Inside a small gearbox, a bronze wheel turns on a pin and has to pass its torque to an idler beside it. This gear does that.

- Hub to sit on: knurled to 6.55 mm, 4.4 mm long, above a 9 mm shoulder. The gear's top must end flush with the hub.
- Idler: 21 teeth, module 0.6, 20° pressure angle, 12.6 mm away. Both turn at the same speed.
- Below: a worm 9.6 mm across lies crosswise. Its axis is 4 mm under the shoulder and 10.07 mm from the pin's axis.
- Torque: 0.2 N m running, 0.8 N m for half a second, both directions, 470 rpm.
- Grease for life.
- Quantity: 60,000 a year.

Equal speed on 12.6 mm centres means 21 teeth of module 0.6, the same as the idler. The tips are 13.8 mm across. Their lower edge passes 5.1 mm from the worm's axis, and the worm's radius is 4.8, so 0.3 mm is free.

A flat gear with a plain bore, in this number, is pressed from powder and sintered: the teeth come out of the die and need no cutting. It is then hardened. At 0.8 N m the tooth force is 127 N, about 146 MPa at the root over a 4.4 mm face.

The face width equals the hub's length, so the top ends flush. The bore is ground to 6.5 mm after hardening, 0.05 under the knurl. The hub's bronze ridges are softer than the bore and are squeezed down as the gear is pressed on, and so they grip it. About 2.3 mm of steel remains between bore and tooth root. Both ends of the bore have a lead-in, so the gear can go on either way up. Each tooth is thinned by 0.02 mm for backlash.

CAD program (CadQuery, mm):

```python
"""Pinion. stock: what is left a side in the bore for grinding; 0 gives the finished gear."""

from math import acos, atan2, cos, pi, radians, sin, tan
import cadquery as cq

LEAD_IN, LAND = 0.3, 0.15
MODULE = 0.6
PRESSURE_ANGLE = 20
BACKLASH = 0.02  # off each tooth of the wheel and the spur gears
PINION_TEETH = 21
GEAR_FACE = 4.4
HUB_D = 6.5


def landed(d, size=LEAD_IN):
    """A lead-in that ends in a small flat, as a powder press forms it."""
    cone = cq.Solid.makeCone(d / 2 + LAND, d / 2 + LAND + size, size, pnt=cq.Vector(0, 0, -size))
    return cq.Workplane(obj=cone)


def involute_gear(teeth, normal=MODULE, helix=0.0):
    """The cross-section of a gear, with a tooth on +x."""
    module = normal / cos(radians(helix))
    angle = atan2(tan(radians(PRESSURE_ANGLE)), cos(radians(helix)))
    pitch = module * teeth / 2
    base, tip, root, blend = pitch * cos(angle), pitch + normal, pitch - 1.25 * normal, 0.3 * normal
    start = max(base, root + blend)

    def half(r):
        roll = acos(min(base / r, 1))
        return (pi * module / 2 - BACKLASH) / (2 * pitch) + tan(angle) - angle - tan(roll) + roll

    def at(r, a):
        return cq.Vector(r * cos(a), r * sin(a), 0)

    radii = [start + (tip - start) * k / 4 for k in range(5)]
    foot, step = half(start) + blend / root, 2 * pi / teeth

    def flank(a, side):
        return cq.Edge.makeSpline([at(r, a + side * half(r)) for r in radii])

    def fillet(a, side):
        return cq.Edge.makeTangentArc(
            at(root, a + side * foot),
            at(1, a + side * (foot - pi / 2)),
            at(start, a + side * half(start)),
        )

    edges = []
    for a in (k * step for k in range(teeth)):
        edges += [
            fillet(a, -1),
            flank(a, -1),
            cq.Edge.makeThreePointArc(at(tip, a - half(tip)), at(tip, a), at(tip, a + half(tip))),
            flank(a, 1),
            fillet(a, 1),
            cq.Edge.makeThreePointArc(at(root, a + foot), at(root, a + step / 2), at(root, a + step - foot)),
        ]
    return cq.Wire.assembleEdges(edges)


stock = 0.0
teeth = PINION_TEETH
bore = HUB_D - 2 * stock

gear = (
    cq.Workplane("XY")
    .add(involute_gear(teeth))
    .toPending()
    .extrude(GEAR_FACE)
    .faces(">Z")
    .workplane(origin=(0, 0, GEAR_FACE))
    .hole(bore)
)

lead_in = landed(bore)
result = (
    gear
    .cut(lead_in.translate((0, 0, GEAR_FACE)))
    .cut(lead_in.rotate((0, 0, 0), (1, 0, 0), 180))
)
```
